A tiller's lift tube, 57 mm in diameter, swings 32 degrees in two split bearings, and this is the upper half of one. The lower half is 38 mm wide and flat at the tube's axis, with M12 holes, tapped 22 mm deep, 46 mm to each side of the axis at mid-width. A blocked rotor can throw the tube upward with 4.4 kN on one bearing, and the lift cylinder pulls it forward along the joint with up to 10 kN, of which this half may take 5; soil and water get in, grease must reach the tube, and 600 a year are needed.

Splitting the bearing at the tube's axis lets the whole tiller be laid in from above, so the cap only has to close it. The bore is 57.4 mm, a loose greased fit for slow swinging. A hole in the crown, drawn at 6 mm and tapped M6, takes a grease nipple.

The crown stands 11.3 mm over the bore. Taken as a beam between the bolts, with the nipple's hole deducted, it sees 4,400 × 92 / 4 / 681 = 149 MPa, against 345 for S355 of this thickness. The shoulders are 26 mm high, so an M12 × 45 bolt reaches 19 mm into the lower half. The holes are 13 mm, so friction holds the cap sideways: two bolts at 30 kN give 9 kN at 0.15, against 5. It is milled from flat bar; the rounded crown leaves room for the bolt heads.

The model, in CadQuery:

```python
"""Pivot cap. The tube's axis is z, with one end face at z = 0; y points up, and the joint lies at y = 0."""

import cadquery as cq

CROSS_TUBE_D = 57
SADDLE_W = 38
SADDLE_BOLT = 46
SIDES = (-1, 1)


def corner_edges(body, x, y):
    """The pair of edges along z at (-x, y) and (x, y)."""
    return body.edges("|Z").filter(
        lambda e: abs(abs(e.Center().x) - x) < 1e-3 and abs(e.Center().y - y) < 1e-3
    )


def make_pivot_cap():
    half = [(60, 0), (60, 26), (32, 26), (18, 40)]
    outline = half + [(-x, y) for x, y in reversed(half)]
    cap = cq.Workplane("XY").polyline(outline).close().extrude(SADDLE_W)
    for x, y, radius in [(60, 26, 3), (32, 26, 9), (18, 40, 20)]:
        cap = corner_edges(cap, x, y).fillet(radius)

    bore = cq.Workplane("XY").circle((CROSS_TUBE_D + 0.4) / 2).extrude(SADDLE_W)
    bolts = (
        cq.Workplane("XZ")
        .pushPoints([(s * SADDLE_BOLT, SADDLE_W / 2) for s in SIDES])
        .circle(13 / 2)
        .extrude(50, both=True)
    )
    pin = cq.Workplane("XZ").center(0, SADDLE_W / 2).circle(6 / 2).extrude(50, both=True)
    return cap.cut(bore).cut(bolts).cut(pin)


result = make_pivot_cap()
```
